A blade is needed that joins one solid wire of 23 to 26 AWG to a circuit board, by cutting through its insulation as the wire is pressed in sideways; 8,000,000 a year. From the board's back face, the board is 1.6 mm thick with a plated 1.0 mm hole. Behind it lies a plastic floor, 1.2 mm thick, with a slot of 1.12 x 0.45 mm, and then a groove 2.3 mm wide and 0.45 mm deep. The wire's centre ends about 6.2 mm behind the board, pushed with up to 26 N, and nothing may stand more than 8.5 mm behind it. Blades sit at 2.7 mm pitch. The joint carries 1.5 A, stays tight from -10 to 60 °C, and should accept a second wire later. No soldering is possible once it is in its housing.

The joint lives on spring force, so I stamp the blade from 0.35 mm phosphor bronze in spring temper and tin it. Copper of 0.40 to 0.57 mm goes into a 0.28 mm slot between two tines that taper toward their tips. A V-shaped mouth, 1.4 mm wide and 0.7 mm deep, centres the wire and cuts its insulation. The slot runs 4.1 mm down, well past the wire, so that the tines can spread, and ends in a round foot.

Solder is ruled out, so the tail is a press fit in the 1.0 mm hole, with an eye that lets its two legs spring. Beyond both ends of the eye it is 0.85 mm wide, which is 0.92 mm across its corners and enters freely. Only at the eye's middle does it swell to 1.04 mm, or 1.10 mm across its corners. There each leg must give 0.05 mm, and the eye, 0.28 mm wide, has room for both. A solid nose of 1.04 mm couldn't spring: each corner would cut 0.05 mm into the hole, through a usual plating of 0.025 mm, and leave the legs little to press on. The legs yield as they close and hold by what springs back; sections of pressed holes are still to show that the plating stays whole. Shoulders 2.1 mm wide stand on the plastic floor and take the 26 N, which keeps it off the board. Barbs 1.2 mm wide bite in the 1.12 mm slot.

The thickest wire leaves a slight set, so a 26 AWG wire after a 23 AWG one isn't assured. The slot's width needs close control, within 0.02 mm for 26 AWG.

The model, in CadQuery:

```python
"""IDC."""

import cadquery as cq

BOARD_T = 1.6
IDC_W, IDC_TIP_W, IDC_T, IDC_L, IDC_SHOULDER = 2.1, 1.8, 0.35, 7.7, 1.2
IDC_SLOT, IDC_SLOT_L, IDC_MOUTH_W, IDC_MOUTH_L = 0.28, 4.1, 1.4, 0.7
PIN_W = 1.04  # at the eye's middle
PIN_NECK_W = 0.85  # beyond the eye's ends, to enter the hole freely
PIN_OUT = 0.4
PIN_TIP_W = 0.36
PIN_EYE = (-1.25, 0.1)
PIN_BARB_W = 1.2


def idc_half():
    """From the tail's point over its swell, past its barb and round one tapered tine to the foot of the slot; the board's back is at y = 0."""
    pin, neck, barb, foot = PIN_W / 2, PIN_NECK_W / 2, IDC_SHOULDER - 0.4, IDC_L - IDC_SLOT_L
    return [(PIN_TIP_W / 2, -BOARD_T - PIN_OUT), (neck, 0.15 - BOARD_T), (pin, sum(PIN_EYE) / 2), (neck, barb - 0.5),
            (PIN_BARB_W / 2, barb), (pin, barb), (pin, IDC_SHOULDER),
            (IDC_W / 2, IDC_SHOULDER), (IDC_W / 2, foot), (IDC_TIP_W / 2, IDC_L),
            (IDC_MOUTH_W / 2, IDC_L), (IDC_SLOT / 2, IDC_L - IDC_MOUTH_L), (IDC_SLOT / 2, foot)]


right = idc_half()
left = [(-x, y) for x, y in reversed(right)]

result = (
    cq.Workplane("XY")
    .polyline(right)
    .threePointArc((0, IDC_L - IDC_SLOT_L - IDC_SLOT / 2), left[0])
    .polyline(left[1:], includeCurrent=True)
    .close()
    # The eye lets the tail's swell spring into its plated hole
    .moveTo(0, sum(PIN_EYE) / 2)
    .slot2D(PIN_EYE[1] - PIN_EYE[0] + IDC_SLOT, IDC_SLOT, 90)
    .extrude(IDC_T)
)
```
